A delivery robot's cabinet frame stands on a 4 mm steel chassis plate. Each front post lands well outside the chassis rail, and this part brings its load in to that rail.

- Datum: the rail's outer face is x = 0 and the plate's top is z = 0. The rail is a 30 mm square steel tube lying on the plate.
- The post's foot is 30 x 30 mm, from x = 83 to 113. Its front face is y = 0, and the space in front of it is free for 35 mm, up to the plate's edge.
- The plate is about 90 mm long, front to back, where the post stands.
- A block of the outer skin begins at x = 116.
- The post presses down with 650 N; allow double for jolts.
- Dry indoor use, under paint.
- 40 a year.

With jolts, the post puts 1,300 N on the plate 98 mm out from the rail, a moment of 127 N m. The plate alone can't take that: 90 mm of 4 mm sheet has a section modulus of 240 mm³, which means about 530 MPa.

A piece of 30 x 30 x 2 square tube, laid on the plate just in front of the post and butted on the rail, has about 1,860 mm³, its rounded corners allowed for. Even without the plate's help it sees 68 MPa, well inside S235. It is as high as the rail, so the two weld together over the full face.

It is sawn to 113 mm, which ends it level with the post's outer face and 3 mm short of the skin's block. The outer end stays open, so welding gas can escape and no vent hole is needed. Two square cuts are all the work in it.

CAD program (CadQuery, mm):

```python
"""Post bearer. Carries a front post's load to the rail.

x = 0 is the rail's outer face. The tube's axis is y = z = 0 here; it lies 15 mm above the plate's top and 17 mm in front of the post's front face.
"""

import cadquery as cq

TUBE = 30
TUBE_WALL = 2
TUBE_R = 3
RAIL_X = 155
PROFILE = 30
POST_X = 268


def rounded_bar(size, r, length):
    return cq.Workplane("YZ").rect(size, size).extrude(length).edges("|X").fillet(r)


BEARER_L = POST_X + PROFILE / 2 - RAIL_X - TUBE / 2

tube = rounded_bar(TUBE, TUBE_R, BEARER_L).cut(
    rounded_bar(TUBE - 2 * TUBE_WALL, TUBE_R - TUBE_WALL, BEARER_L)
)

result = tube
```
